Design the seal between an incubator's chamber and its inner glass door. All depths are from the flat steel wall round the chamber's mouth.

- The chamber's rim stands 5 mm out of that wall. It measures 402 x 322 mm outside, with 13 mm corner radii.
- The shut glass lies 8 mm in front of the wall. Pushed harder, it must never touch the steel rim.
- Two light catches hold the glass with only about 6.5 N in all at its free edge, so the seal must push back with less than that.
- Behind the glass, a hinge plate has its nearest edges 205 mm to the right of the chamber's centre and 174.3 mm above it, and the corner between them is rounded to 3 mm; another mirrors it below.
- Air reaches 80 °C for days, and up to 110 °C in a fault. The seal is wiped with 70% ethanol, and samples stand close by.

3,000 a year.

The catches are weak, so a squeezed solid cord is out: it would push the glass open. A thin lip bends instead. It is 1.1 mm thick and about 13 mm long, and leans outward at 45 degrees. Its free tip stands 10.5 mm from the wall, so glass at 8 mm bends it by 2.5 mm. I expect about 3.5 N at the door's edge, to be tested.

The foot fits round the steel rim and is bonded there. It is 4 mm thick and 6 mm high, which puts it 1 mm proud of the rim: pushed glass lands on rubber. In normal use it is 2 mm clear of the glass.

Silicone stands the heat and the ethanol. The seal is moulded as one closed ring, so no joint can leak at a corner. The lip's outer corners have a 30 mm radius, which passes about 2.5 mm inside the hinge plates' rounded corners. The bent lip spreads by about 2 mm and leaves only some 0.5 mm, so that gap is to be checked with the glass shut.

The part in build123d (millimetres):

```python
"""Chamber seal. Its foot is bonded round the chamber's rim and stands proud of it, as the glass's stop; the glass bends its lip."""

from build123d import *

SKIN = 1
ROOM_W = 400
ROOM_H = 320
ROOM_R = 12
MOUTH = 90
RIM = 5
GLASS_PRESS = 2.5
PANE_Y = 77
PANE_T = 5
Z = Vector(0, 0, 1)


def ring(profile, w, h, r):
    """A profile of (distance outside, z) points, led round a rounded rectangle."""
    with BuildPart() as piece:
        for turn, (a, b) in enumerate([(w, h), (h, w)] * 2):
            place = Rot(Z=90 * turn) * Pos(a / 2 - r, b / 2 - r)
            with BuildSketch(Plane(place * Plane.XZ.location)) as cut:
                Polygon(*[(r + u, z) for u, z in profile], align=None)
            revolve(axis=Axis(place.position, Z), revolution_arc=90)
            extrude(cut.sketch, b - 2 * r, dir=Plane(place).y_dir * -1)
    return piece.part


tip = MOUTH - PANE_Y - PANE_T + GLASS_PRESS
profile = [(0, 0), (7, 0), (17, tip - 0.7), (17, tip), (16.2, tip), (7, 1.5), (4.2, 1.5), (4, RIM + 1), (0, RIM + 1)]

result = ring(profile, ROOM_W + 2 * SKIN, ROOM_H + 2 * SKIN, ROOM_R + SKIN)
```
